- Two of these pass the push of a pipette's tip-release button down to a sliding collar.
- Datum: pipette axis, z = 0 at the grip's foot. The rods stand at x ±5.8, y −9.5.
- Bottom: bears on the collar's flat top, at z 12 at rest. Stroke 6 down.
- Top: a plastic boss on the button, 3.5 across, underside at z 89.4, 5.7 high. It must not come loose.
- Guide: the frame's flange, z 14 to 16. Guide hole and boss are bored to suit the rod.
- The frame's body, radius 10 about the pipette's axis, stands close beside the rod.
- Load: 60 N on the button in misuse, 30 N a rod.
- Steam at 121 °C.
- 80,000 a year.

A long thin strut is first a buckling question. Between boss and guide 73.4 mm is unsupported. A 2 mm steel rod with pinned ends buckles at π² × 193,000 × 0.785 / 73.4² = 277 N, nine times the 30 N load. The frame's body leaves room for little more than 2.2 mm, and the 3.5 mm boss keeps a wall of about 0.75 mm.

The length is 81.9 mm: from the collar at z 12 to 4.5 mm inside the boss. That end is knurled, so that it can be pressed in hot and the plastic flows into the knurl.

The foot is pointed down to 1.2 mm over its last millimetre, because both rods have to find their guide holes blind at assembly.

The rod is drawn 304 wire, cut and pointed on a cold header, knurled between rolling dies, then passivated against the steam. At 80,000 a year that wastes no bar and needs no turning.

The model, in CadQuery:

```python
"""Ejector rod, upright on its own axis. Its foot is at z = 0 here, and at z 12 in the pipette."""

import cadquery as cq

FOOT = 149
FLANGE_Z = 14
FRAME_TOP = 95.3
RING_Z = FRAME_TOP
PUSH_D = 2
PUSH_GRIP = 4.5
BOSS_H = 5.7
BOSS_Z = RING_Z - 0.2 - BOSS_H
LID_T = 2.5
LID_Z = FOOT + FLANGE_Z - 2 - LID_T
PUSH_Z = LID_Z + LID_T
PUSH_L = FOOT + BOSS_Z + PUSH_GRIP - PUSH_Z

PUSH_PROFILE = [(0, 0), (PUSH_D / 2 - 0.4, 0), (PUSH_D / 2, 1), (PUSH_D / 2, PUSH_L - 0.3), (PUSH_D / 2 - 0.2, PUSH_L), (0, PUSH_L)]

result = cq.Workplane("XZ").polyline(PUSH_PROFILE).close().revolve(360, (0, 0), (0, 1))
```
